- Outlet in the floor of a stainless processing tank. It carries a strainer above and a solenoid valve below.
- Datum: underside of the floor, which is 3.04 thick with a 20.2 mm hole.
- From above, the strainer screws in with a G1/4 thread; its end reaches 5 below the datum. Its head must sit flat on the tank floor.
- From below comes the valve: G1/4, 9 mm of thread, 280 g, sealing on the end face.
- A flexible heater band 16 wide is glued round the part, so that wax at 65 °C doesn't set inside.
- 38 mm is free around the axis, except that the tank's rear wall, 20 from the axis, reaches 3 below the datum.
- Formalin, ethanol, xylene, paraffin; -70 to +35 kPa.
- The joint to the tank is permanent and leak-tight.
- 400 pieces a year.

Two threaded parts meet in one bore, so a single G1/4 thread runs right through and is tapped in one pass. Below the floor the boss is 19 long: 5 for the strainer's end, 9 for the valve and 5 between them, so neither can jam against the other. That length also gives the 16 mm heater band a plain cylinder to sit on.

A 20 mm spigot, as long as the floor is thick, drops into the hole and ends flush inside. The 26 mm shoulder bears on the underside, sets the boss square and takes the weld. Outside the thread there is 6.4 mm of metal, which carries heat along the bore and stands up to a spanner on the valve.

It is turned from 316 bar, like the tank it is welded to, and passivated with it.

The model, in build123d:

```python
"""Drain boss."""

from build123d import *

T_WALL = 3.04
DRAIN_D = 26
DRAIN_SPIGOT = 20
DRAIN_L = 19
G4 = (13.16, 1.337)


def turned(*profile):
    """A round piece from its outline, as diameter and z."""
    with BuildPart() as piece:
        with BuildSketch(Plane.XZ):
            Polygon(*[(d / 2, z) for d, z in profile], align=None)
        revolve(axis=Axis.Z)
    return piece.part


DRAIN_BOSS = [(G4[0], T_WALL), (DRAIN_SPIGOT, T_WALL), (DRAIN_SPIGOT, 0), (DRAIN_D, 0), (DRAIN_D, -DRAIN_L), (G4[0], -DRAIN_L)]

result = turned(*DRAIN_BOSS)
```
